- Holds the upright gearbox of a rack drive on a track carriage, and lets the pinion's mesh be set.
- Datum: the gearbox axis; x along the track, y across it.
- Gearbox above: pilot 110 mm across and 10 mm long; round flange 168 mm across and 22 mm thick, with four 9 mm holes on a 150 mm circle, on x and y.
- The pinion, 95.5 mm over its teeth, is already on the shaft when the gearbox is lowered in.
- Carriage below: flat steel plate 22 mm thick, with a 110 mm hole on the axis. Its end lies 110 mm away along x.
- The gearbox must shift at least 1.5 mm each way along y, then stay put.
- Peak load at the pinion: 5 kN along x, 1.8 kN along y, 223 N m about the axis.
- Indoors, some coolant. 300 a year.

The plate has to slide for adjustment and then hold by friction. I laser-cut it from 15 mm S235, 214 x 172 mm, which keeps it 3 mm inside the carriage's end.

Four slots for M10 screws stand at ±88 and ±64 mm, outside the gearbox flange, so a key reaches them with the gearbox fitted. They are 11 mm wide and give 2 mm of travel each way along y. The worst screw sees about 1.3 kN of direct force and 0.5 kN from the torque. At 30 kN preload and a friction of 0.1 it holds 3 kN.

The 110 mm bore is milled after cutting, because it centres the gearbox; the pinion drops through it with 7 mm to spare all round. Four M8 threads run through the plate on the 150 mm circle. A 35 mm screw leaves 13 mm in them after the flange.

The part in FreeCAD (millimetres):

```python
"""Drive plate."""

import math
import FreeCAD as App
import Part
from FreeCAD import Vector


def polar(radius, angle):
    return radius * math.cos(math.radians(angle)), radius * math.sin(math.radians(angle))


def circle_of(count, diameter, start=0):
    return [polar(diameter / 2, start + 360 * k / count) for k in range(count)]


def grid_of(xs, ys):
    return [(x, y) for x in xs for y in ys]


def both(size, middle=0):
    return middle - size, middle + size


CLEARANCE = {10: 11}

LEAD_IN = 0.5
DRIVE_PLATE_SIZE, DRIVE_SLOT, GEARBOX_PILOT = (214, 172, 15), 4, 110
DRIVE_PLATE_SCREW, DRIVE_PLATE_POINTS = 10, grid_of(both(88), both(64))
GEARBOX_SCREW, GEARBOX_POINTS = 8, circle_of(4, 150)


def bore(diameter, depth, top, lead_in=LEAD_IN):
    """A seat below the top, with a 45 degree lead-in of this length."""
    r = diameter / 2
    corners = [(0, top), (r + lead_in, top), (r, top - lead_in), (r, top - depth), (0, top - depth), (0, top)]
    profile = Part.Face(Part.makePolygon([Vector(x, 0, z) for x, z in corners]))
    return profile.revolve(Vector(0, 0, 0), Vector(0, 0, 1), 360)


def slot(x, y, length, diameter, height):
    """A slot along Y; its length is between the centres of its ends."""
    r, h = diameter / 2, length / 2
    a, b = Vector(x + r, y - h, 0), Vector(x + r, y + h, 0)
    c, d = Vector(x - r, y + h, 0), Vector(x - r, y - h, 0)
    wire = Part.Wire([
        Part.LineSegment(a, b).toShape(),
        Part.Arc(b, Vector(x, y + h + r, 0), c).toShape(),
        Part.LineSegment(c, d).toShape(),
        Part.Arc(d, Vector(x, y - h - r, 0), a).toShape(),
    ])
    return Part.Face(wire).extrude(Vector(0, 0, height))


def drive_plate_blank():
    """Its slots set the pinion's mesh."""
    length, width, thickness = DRIVE_PLATE_SIZE
    blank = Part.makeBox(length, width, thickness, Vector(-length / 2, -width / 2, 0))
    corners = [e for e in blank.Edges if e.BoundBox.ZLength > thickness / 2]
    blank = blank.makeFillet(8, corners)
    return blank.cut([slot(x, y, DRIVE_SLOT, CLEARANCE[DRIVE_PLATE_SCREW], thickness)
                      for x, y in DRIVE_PLATE_POINTS])


top = DRIVE_PLATE_SIZE[2]
plate = drive_plate_blank()
plate = plate.cut(bore(GEARBOX_PILOT, DRIVE_PLATE_SIZE[2], top))
plate = plate.cut([Part.makeCylinder(GEARBOX_SCREW / 2, DRIVE_PLATE_SIZE[2], Vector(x, y, 0))
                   for x, y in GEARBOX_POINTS])

result = plate.removeSplitter()
Part.show(result)
```
